Design the right-hand propeller of a ducted underwater thruster: seen from the outlet, it turns clockwise to push ahead. It must also run in reverse. Each vehicle has five, so we need 40 a year.

Measure from the hub's rear face, which rests on a 25 mm sleeve. The shaft, of stainless steel like its pin, is 20 mm in diameter up to 46 mm, then threaded M16. A clamping nut, 56 mm across, bears at 50 mm. A 6 × 40 mm pin crosses the shaft with its centre at 4 mm and drives the hub. The duct's throat is 240 mm in diameter.

The motor gives 30 N m at 2,200 rpm, and we hope for 145 kgf of thrust. It works in sea water down to 3,000 m and may meet sand or rope.

Forty pieces a year with twisted blades suit sand casting: a pattern costs little, while milling each one from solid would waste most of the metal. A356 casts well and is light. In sea water the stainless steel shaft and pin would corrode it where it is bare, so it is painted, and its bore and slot are greased when it is fitted. Sand will wear the paint off the blades' edges, and bare spots pit, so the paint must be checked between dives and touched up. Only the hub and the blade tips are machined: as cast, the tips could be 1 to 2 mm out, too much for their gap to the duct, so they are cast 3 mm long and turned to size.

Three blades reach a radius of 118 mm, 2 mm short of the duct. They widen toward the tip, where the duct keeps water from slipping round the end. The pitch is 200 mm, so the blade angle falls from 32° at a radius of 50 mm to 15° at the tip. The blade sections are symmetrical, and so work alike in reverse.

Near the hub a blade is about 55 mm wide and 9 mm thick. A third of thrust and torque bends it to about 30 MPa. A 3 mm fillet eases the root.

The hub is 60 mm across and 50 mm long, so the nut clamps it and not the shaft's step. An open slot, 6.2 mm wide and 8 mm deep, drops over the drive pin; the propeller comes off once the nut is undone.

The model, in build123d:

```python
"""Right propeller. Its axis is z, with the outlet toward +z; the hub's rear face, from which the brief measures, is at z = -24."""

from math import atan2, degrees, hypot, radians
from build123d import *

BASE = (Align.CENTER, Align.CENTER, Align.MIN)
HUB_Z = -24
HUB_L = 50
HUB_R = 30
PIN_SLOT_L = 44
PIN_SLOT_W = 6.2
PIN_SLOT_DEPTH = 8
PROP_R, PROP_PITCH, BLADES = 118, 200, 3
BLADE_ROWS = [(16, 40, 10), (50, 78, 8), (85, 120, 6), (120, 160, 5)]  # radius, chord, thickness


def blade_angle(r):
    return degrees(atan2(PROP_PITCH, radians(360) * max(r, HUB_R)))


def propeller_blades(hand):
    """Wide-tipped blades of constant pitch, their tips cut to the duct."""
    with BuildPart() as blade:
        for r, chord, thick in BLADE_ROWS:
            with BuildSketch(Plane.YZ.offset(r)):
                SlotOverall(chord, thick, rotation=hand * blade_angle(r))
        loft()
        Cylinder(PROP_R, 2 * HUB_L, rotation=(0, 0, 180), mode=Mode.INTERSECT)
    return [Rot(0, 0, 360 * k / BLADES) * blade.part for k in range(BLADES)]


def propeller_casting(hand, allowance=0):
    blades = propeller_blades(hand)
    with BuildPart() as part:
        with Locations((0, 0, HUB_Z - allowance)):
            Cylinder(HUB_R, HUB_L + 2 * allowance, align=BASE, rotation=(0, 0, 60))
        add(blades)
        fillet([e for e in part.edges().filter_by(GeomType.BSPLINE) if hypot((e @ 0.5).X, (e @ 0.5).Y) < HUB_R + 1], 3)
    return part.part


hand = 1

casting = propeller_casting(hand)
with BuildPart() as part:
    add(casting)
    Hole(10)
    with BuildSketch(Plane.XY.offset(HUB_Z)):
        SlotCenterToCenter(PIN_SLOT_L, PIN_SLOT_W)
    extrude(amount=PIN_SLOT_DEPTH, mode=Mode.SUBTRACT)

result = part.part
```
